The upright wall of a clay hopper stands between a clamp ferrule with a 114.3 mm neck and, 114 mm lower, a cone of the same outside diameter, both welded on. Clay enters from one side through a chute of 90 × 50 mm box tube with 1.5 mm walls, which slopes down at 32° and whose centreline meets the wall's outside 53 mm below the ferrule; inside, a stirrer sweeps a radius of 52.5 mm and must not touch. There is no pressure to speak of, only wet, gritty clay and washing, and the shop makes 60 hoppers a year.

A length of 114.3 × 2 mm stainless tube already has the diameter of both neighbours, so I saw off 114 mm and need no rolling or long seam. Its bore of 110.3 mm leaves the stirrer 2.65 mm, close enough to scrape and wide enough for a welded part's errors.

The inlet is milled in the side, 80 mm wide and 52 high with 6 mm corners. That stays inside the chute's opening of 87 mm by 47 / cos 32° = 55 mm, so a ledge of wall remains all round for the weld. The sloping chute meets the round wall about 10 mm higher in the middle than 40 mm to either side. Upper and lower edges of the inlet are therefore bowed upward by 10 mm, and follow the chute's walls.

The part in build123d (millimetres):

```python
"""Hopper shell: z runs up its axis from an origin 14 mm above the tube's upper end, where the ferrule is welded on; x points toward the chute."""

from build123d import *

X, Y, Z = Vector(1, 0, 0), Vector(0, 1, 0), Vector(0, 0, 1)


def face(x, y, z, out=Z):
    """The plane through a point that looks out of the metal."""
    return Plane((x, y, z), x_dir=Y if abs(Vector(out).X) > 0.9 else X, z_dir=out)


HOPPER_D = 114.3
HOPPER_T = 2
SHELL_TOP = -14
CONE_TOP = -128
CHUTE_START = 33
INLET, INLET_Z, INLET_BOW = (80, 52), -78, 10  # the opening under the chute
HOPPER_BORE = HOPPER_D - 2 * HOPPER_T


def outline(points, at=Plane.XY):
    return at * Face(Wire.make_polygon([Vector(*p) for p in points]))


def turned(profile, at=Plane.XY, mode=Mode.ADD):
    revolve(at * outline(profile, Plane.XZ), Axis(at.origin, at.z_dir), mode=mode)


def steps(*rows, bore=()):
    """A profile from steps of (diameter, from, to), outside and inside, each listed upward; a fourth figure ends a cone."""
    def side(rows):
        return [p for d, a, b, *end in rows for p in ((d / 2, a), ((end[0] if end else d) / 2, b))]
    points = side(rows) + (side(bore) or [(0, rows[0][1]), (0, rows[-1][2])])[::-1]
    return [p for k, p in enumerate(points) if p != points[k - 1]]


def inlet_window():
    """Seen along the chute's middle plane, its edges follow the chute's walls round the shell."""
    w, h = INLET[0] / 2, INLET[1] / 2
    with BuildSketch(face(CHUTE_START, 0, INLET_Z, X)) as window:
        with BuildLine():
            for y in (-h, h):
                ThreePointArc((-w, y), (0, y + INLET_BOW), (w, y))
            for x in (-w, w):
                Line((x, -h), (x, h))
        make_face()
        fillet(vertices(), 6)
    return window.sketch.face()


with BuildPart() as shell:
    turned(steps((HOPPER_D, CONE_TOP, SHELL_TOP), bore=[(HOPPER_BORE, CONE_TOP, SHELL_TOP)]))
    extrude(inlet_window(), HOPPER_D / 2, dir=X, mode=Mode.SUBTRACT)

result = shell.part
```
